- Protects four hose couplings on the right side of a demolition robot's arm from falling rubble, and carries them.
- Datum: rear face of the couplings' plate, on the arm's side wall; x toward the elbow, y outward, z up from the arm's middle.
- The couplings' plate is 4 mm thick, from y = 4 to 112 and z = −90 to 70.
- The couplings and hose ends reach forward to x = 334 and up to about z = 60. The longest has its axis at y = 85, z = −8, and its hose end is 36 mm across.
- The arm's wall is 10 mm thick and has M8 threads at (84, −33) and (136, 25).
- The elbow's plates turn ahead of x = 450.
- In work the arm slopes up toward the elbow, by 36.5° in the pose drawn.
- Fitters need to reach the couplings from the side and from below.
- One per machine, 100 a year.

Rubble comes from above, and fitters come from the side. So the couplings need a roof and nothing in front of them.

I fold one piece of 4 mm S235 into an angle. Its upright leg lies on the arm's wall and takes two M8 bolts through 9 mm holes. The couplings' plate is welded to the same leg, so hose pull goes straight into the bolts, and the whole unit comes off when it is damaged.

The roof is 118 mm wide and reaches 6 mm further out than the couplings' plate. It runs from x = −20 to 420: along the wall, past the longest hose end by 86 mm, and 30 mm short of the elbow. Its underside at z = 108 leaves 48 mm over the couplings.

The upright leg is cut away ahead of x = 200, where only a 30 mm strip remains under the roof. That strip stiffens the overhang, and the hoses can swing beneath it. The roof's outer front corner is kept square. Cut off at a slant, from x = 290 at the outer edge to y = 35 at the front, the roof would reach only y = 90 at x = 334, but the longest hose end reaches y = 103, so its outer 13 mm would lie open to rubble. That is with the arm level. On a sloping arm, rubble also falls in under the roof's front edge. The hose end is widest 116 mm below the roof, so at 36.5° it needs full cover as far as x = 334 + 116 × tan 36.5° = 420, the roof's whole length. On a steeper arm, the front of the hose end still lies open.

The model, in CadQuery:

```python
"""Right shield. The origin is the arm's rear pivot, in the arm's middle: the brief's datum lies at x = 1750, y = -75, and outward is -y."""

import cadquery as cq

CLEAR = {4: 4.5, 5: 5.5, 6: 6.6, 8: 9, 10: 11, 12: 13.5, 16: 17.5, 20: 22}
ARM2_HALF = 75
SHIELD_U, SHIELD_T, SHIELD_SCREWS = (1750, 2170), 4, ((1834, -33), (1886, 25))
BEND = 6  # inside radius


def make_right_shield():
    """A roof over the hose couplings."""
    (rear, front), h, top = SHIELD_U, ARM2_HALF, 112
    outer = BEND + SHIELD_T

    # The bent sheet: a roof and a wall
    shield = (
        cq.Workplane("YZ", origin=(rear - 20, 0, 0))
        .moveTo(-h - 118, top)
        .lineTo(-h - outer, top)
        .tangentArcPoint((-h, top - outer), relative=False)
        .lineTo(-h, -100)
        .lineTo(-h - SHIELD_T, -100)
        .lineTo(-h - SHIELD_T, top - outer)
        .tangentArcPoint((-h - outer, top - SHIELD_T), relative=False)
        .lineTo(-h - 118, top - SHIELD_T)
        .close()
        .extrude(front - rear + 20)
    )

    # The side outline
    side = (
        cq.Workplane("XZ")
        .polyline([
            (rear - 6, -90), (1860, -90), (1950, 40), (1950, 82), (front, 82),
            (front, 120), (rear - 20, 120), (rear - 20, 82), (rear - 6, 82),
        ])
        .close()
        .extrude(300)
    )
    shield = shield.intersect(side)
    for x, z, radius in ((rear - 6, -90, 5), (1860, -90, 15), (1950, 40, 15), (1950, 82, 4)):
        corner = cq.selectors.NearestToPointSelector((x, -h - SHIELD_T / 2, z))
        shield = shield.edges("|Y").edges(corner).fillet(radius)

    # Screw holes
    screws = cq.Workplane("XZ").pushPoints(SHIELD_SCREWS).circle(CLEAR[8] / 2).extrude(h + SHIELD_T + 1)
    return shield.cut(screws)


result = make_right_shield()
```
